This upright guides and lifts the right side of a cartridge tray over 285 mm. Datum: turning axis x = y = 0, turntable top z = 0.

- Turntable: key 5.9 wide, 2.5 high, at y = -2; 2.5 mm screws from below at x = 68.2, y = -15 and 9.
- Top plate at z = 328: 2.9 mm screws at the same places; a 2.6 mm locating hole at (68.2, -25.5).
- Steel wall, inner face x = 73: 2.9 mm screws at y = 9, z = 28, 157, 286; 2 mm screws at y = 40.5, z = 66, 145, 224, 303.
- Front cover: 2.9 mm screws at y = -17, z = 64, 178, 292.
- Tray: 6 mm wide shoe at y = -2, reaching x = 66.3; side stop at x = 59.75.
- Lifting wheel: 60 teeth, module 0.5, shift -0.3, x 65.5 to 68, axis y = 34.8, z 19 to 304.

Loads: 15.5 N up, 13 N fore and aft. Humidity to 80%. 2,000 yearly.

The shoe's groove and the wheel's rack must keep their places in damp air. Filled nylon would lengthen a 308 mm rack by about 0.9 mm; glass-filled PBT hardly takes up water. Moulding makes groove, rack and bosses as one piece.

A 2 mm back plate lies against the steel wall. Two 1.8 mm ribs rise from it to x = 60, form the 6 mm groove, and leave 0.25 to the tray's side stop. The foot of the groove slides over the turntable's key.

The rack's pitch plane is at y = 19.9, with teeth from z = 6 to 314, past the wheel at both ends. At 15.5 N they see about 26 MPa.

Blocks at each end take the screws, and a 2.5 mm peg places the top plate. Ribs have R1 at their roots. The moulding gate sits in a dimple in the back, so its stub can't touch the wall. The foot slopes forward to y = -49.

The model, in CadQuery:

```python
"""Right column. Here z counts from the library's floor: the turntable's top, the brief's z = 0, lies at z = 18."""

from math import atan2, cos, pi, radians, sin, tan
import cadquery as cq

WALL, THIN, RIB = 2, 1.8, 1.5
DRAFT = 0.6
WALL_R = WALL / 2
RIB_R = RIB / 2
SHEET = 1
PILOT_M = 2
PILOT_L = 2.3
BOSS_S = 4.6
BOSS_L = 6
BASE_Z = 16
ROOF_Z = 346
BASE_TOP = BASE_Z + WALL
FINE = 0.5
PRESSURE = 20
SHIFT = 0.3
BACKLASH = 0.05
PINION_N = 12
WHEEL_N = 48
CLIMB_N = 60
STAGE, CLIMB_STAGE = (FINE * (PINION_N + n) / 2 for n in (WHEEL_N, CLIMB_N))


def toward(at, length, angle):
    return at[0] + length * cos(radians(angle)), at[1] + length * sin(radians(angle))


PEG_D = 2.5
CAGE_X = 74
REAR_Y = 94
WINDOW_PITCH = 79
COLUMN_X, COLUMN_IN, COLUMN_Y = CAGE_X - SHEET, 60, (-28, 34)
GROOVE_Y, GROOVE_W, LIFT_RACK_IN, LIFT_RACK_Z = -2, 6, 65.3, (24, 332)
LUG_SCREWS, LUG_BOSS, LUG_PILOT = [(40.5, 84 + k * WINDOW_PITCH) for k in range(4)], 2.2, 1.6
FLANK_SCREWS, POST_SCREWS = [(9, 46 + k * 129) for k in range(3)], [(-17, 82 + k * 114) for k in range(3)]
END_SCREW_X, END_SCREW_Y, END_BLOCK, FLANK_BOSS_X = 68.2, (-15, 9), 11, 64
CAP_PEG, COLUMN_GATE, COLUMN_GATE_D = (END_SCREW_X, -25.5), (9, 192), 5
FOOT_Y, FOOT_Z, GUSSET_Y, CAP_Y, CAP_T = -35.5, (22, 46, 62.5), -49, (-30.5, -21), 3
CROSS_SHAFT = (67, 44)
SIDE_GEAR = toward(CROSS_SHAFT, STAGE, 195)
CLIMB_WHEEL = toward(SIDE_GEAR, CLIMB_STAGE, 190)
LIFT_RACK_Y = CLIMB_WHEEL[0] - FINE * (CLIMB_N / 2 - SHIFT)

DRILL_POINT = 118
GATE_SINK = COLUMN_GATE_D / 2 / tan(radians(DRILL_POINT / 2))

back, (front, rear) = COLUMN_X - WALL, COLUMN_Y


def side(x):
    """A workplane across the column at x: its axes are y and z."""
    return cq.Workplane("YZ", origin=(x, 0, 0))


def inset(points, distance):
    """Moves the sides of a counterclockwise outline inward."""
    moved = []
    for (x0, y0), (x1, y1), (x2, y2) in zip(points[-1:] + points[:-1], points, points[1:] + points[:1]):
        a, b = atan2(y1 - y0, x1 - x0), atan2(y2 - y1, x2 - x1)
        k = distance / (1 + cos(b - a))
        moved.append((x1 - k * (sin(a) + sin(b)), y1 + k * (cos(a) + cos(b))))
    return moved


def drafted(points, start, end):
    """Raises a counterclockwise outline with inside corners from start to end, and drafts its sides toward the end."""
    root = [cq.Vector(start, y, z) for y, z in points]
    tip = [cq.Vector(end, y, z) for y, z in inset(points, abs(end - start) * tan(radians(DRAFT)))]
    sides = [[root[i - 1], root[i], tip[i], tip[i - 1]] for i in range(len(points))]
    faces = [cq.Face.makeFromWires(cq.Wire.makePolygon(p, close=True)) for p in [root, tip, *sides]]
    return cq.Workplane(obj=cq.Solid.makeSolid(cq.Shell.makeShell(faces)))


def roots(part, low, high):
    """The sharp inside corners in which walls and ribs stand on the plate, with their middles between low and high in y."""
    floor = part.faces().filter(lambda f: abs(f.Center().x - back) < 1e-5).edges().vals()
    walls = part.faces().filter(lambda f: f.Center().x < back - 1e-5).vals()
    return [
        edge
        for face in walls
        for edge in face.Edges()
        if low <= edge.Center().y <= high
        and any(edge.isSame(other) for other in floor)
        and face.normalAt(edge.positionAt(0.5)).x > -0.5
    ]


def rack_teeth(module, gap_at, start, end):
    """Corners (along, above the pitch line) of a rack's teeth between start and end, with a gap at gap_at."""
    pitch, slope = pi * module, tan(radians(PRESSURE))
    tip, root = pitch / 4 + BACKLASH / 2 + module * slope, pitch / 4 + BACKLASH / 2 - 1.25 * module * slope
    gaps = [gap_at + k * pitch for k in range(int((start - gap_at) / pitch), int((end - gap_at) / pitch) + 1)]
    return [(g + a, h * module) for g in gaps for a, h in ((-tip, 1), (-root, -1.25), (root, -1.25), (tip, 1))]


foot = [(CAP_Y[0], FOOT_Z[2]), (FOOT_Y, FOOT_Z[1]), (FOOT_Y, FOOT_Z[0])]
plate = (
    side(back)
    .polyline([
        *foot, (front, FOOT_Z[0]), (front, BASE_TOP), (rear, BASE_TOP), (rear, ROOF_Z), (CAP_Y[0], ROOF_Z),
        (CAP_Y[0], ROOF_Z - CAP_T), (front, ROOF_Z - CAP_T), (front, FOOT_Z[2]),
    ])
    .close()
    .extrude(WALL)
)
lugs = (
    side(back)
    .pushPoints([(y - 3.5, z) for y, z in LUG_SCREWS])
    .rect(14, 7)
    .extrude(WALL)
    .edges("|X")
    .fillet(3)
)
gusset = (
    side(back)
    .polyline([(GUSSET_Y, FOOT_Z[0]), (FOOT_Y, FOOT_Z[0]), (FOOT_Y, FOOT_Z[1]), (GUSSET_Y, FOOT_Z[1] - 11)])
    .close()
    .extrude(WALL)
)

# the foot's rib, the front wall and the cap
front_rib = drafted(
    [
        *foot, (FOOT_Y + THIN, FOOT_Z[0]), (FOOT_Y + THIN, FOOT_Z[1] - 0.5), (CAP_Y[0] + 1, FOOT_Z[2] - 2.5),
        (front, FOOT_Z[2] - 2.5), (front, BASE_TOP), (front + THIN, BASE_TOP), (front + THIN, ROOF_Z - CAP_T),
        (CAP_Y[1], ROOF_Z - CAP_T), (CAP_Y[1], ROOF_Z), (CAP_Y[0], ROOF_Z), (CAP_Y[0], ROOF_Z - CAP_T),
        (front, ROOF_Z - CAP_T), (front, FOOT_Z[2]),
    ],
    back,
    COLUMN_IN,
)
groove = (
    side(back)
    .pushPoints([(GROOVE_Y + way * (GROOVE_W + THIN) / 2, (BASE_TOP + ROOF_Z) / 2) for way in (-1, 1)])
    .rect(THIN, ROOF_Z - BASE_TOP)
    .extrude(COLUMN_IN - back, taper=DRAFT)
)

part = plate.union(lugs).union(gusset).union(front_rib).union(groove)
part = part.newObject(roots(part, FOOT_Y + 1, front - 0.1) + roots(part, front + 0.1, rear)).fillet(WALL_R)

ends = [(y, z + END_BLOCK / 2) for y in END_SCREW_Y for z in (BASE_TOP, ROOF_Z - END_BLOCK)]
part = (
    part
    .union(side(back).pushPoints(ends).rect(5.2, END_BLOCK).extrude(END_SCREW_X - 2.7 - back, taper=DRAFT))
    .union(side(back).pushPoints(FLANK_SCREWS + POST_SCREWS).circle(BOSS_L / 2).extrude(FLANK_BOSS_X - back, taper=DRAFT))
    .union(side(back).pushPoints(LUG_SCREWS).circle(BOSS_S / 2).extrude(-LUG_BOSS))
)
part = part.newObject(roots(part, front + 0.1, REAR_Y)).fillet(RIB_R)

screws = [(END_SCREW_X, y) for y in END_SCREW_Y]
bottom = cq.Workplane("XY", origin=(0, 0, BASE_TOP))
top = cq.Workplane("XY", origin=(0, 0, ROOF_Z))
part = (
    part
    .cut(side(COLUMN_X).pushPoints(FLANK_SCREWS + POST_SCREWS).circle(PILOT_L / 2).extrude(FLANK_BOSS_X - COLUMN_X, taper=DRAFT))
    .cut(side(COLUMN_X).pushPoints(LUG_SCREWS).circle(LUG_PILOT / 2).extrude(-WALL - LUG_BOSS))
    .cut(bottom.pushPoints(screws).circle(PILOT_M / 2).extrude(END_BLOCK - RIB, taper=DRAFT))
    .cut(top.pushPoints(screws).circle(PILOT_L / 2).extrude(RIB - END_BLOCK, taper=DRAFT))
    .union(cq.Workplane("XY", origin=(0, 0, ROOF_Z - SHEET)).pushPoints([CAP_PEG]).circle(PEG_D / 2).extrude(2 * SHEET))
)

# the sprue's root lies in a dimple, clear of the rear wall, and a cone behind it keeps the wall
gate = cq.Workplane("XY", origin=(0, *COLUMN_GATE))
cone = (
    gate
    .polyline([(back, 0), (back, COLUMN_GATE_D / 2 + 1), (back - GATE_SINK, 1), (back - GATE_SINK, 0)])
    .close()
    .revolve(360, (0, 0, 0), (1, 0, 0))
)
dimple = (
    gate
    .polyline([(COLUMN_X, 0), (COLUMN_X, COLUMN_GATE_D / 2), (COLUMN_X - GATE_SINK, 0)])
    .close()
    .revolve(360, (0, 0, 0), (1, 0, 0))
)
part = part.union(cone).cut(dimple)

row = [(LIFT_RACK_Y + h, z) for z, h in rack_teeth(FINE, CLIMB_WHEEL[1], *LIFT_RACK_Z)][1:-1]
rack_back = LIFT_RACK_Y - 2.4
rack = (
    side(back)
    .polyline([(rack_back, row[0][1]), *row, (rack_back, row[-1][1])])
    .close()
    .extrude(LIFT_RACK_IN - back)
)
part = (
    part
    .union(rack)
    .edges(cq.selectors.NearestToPointSelector((back, rack_back, (row[0][1] + row[-1][1]) / 2)))
    .fillet(WALL_R)  # behind the rack
)

result = part
```
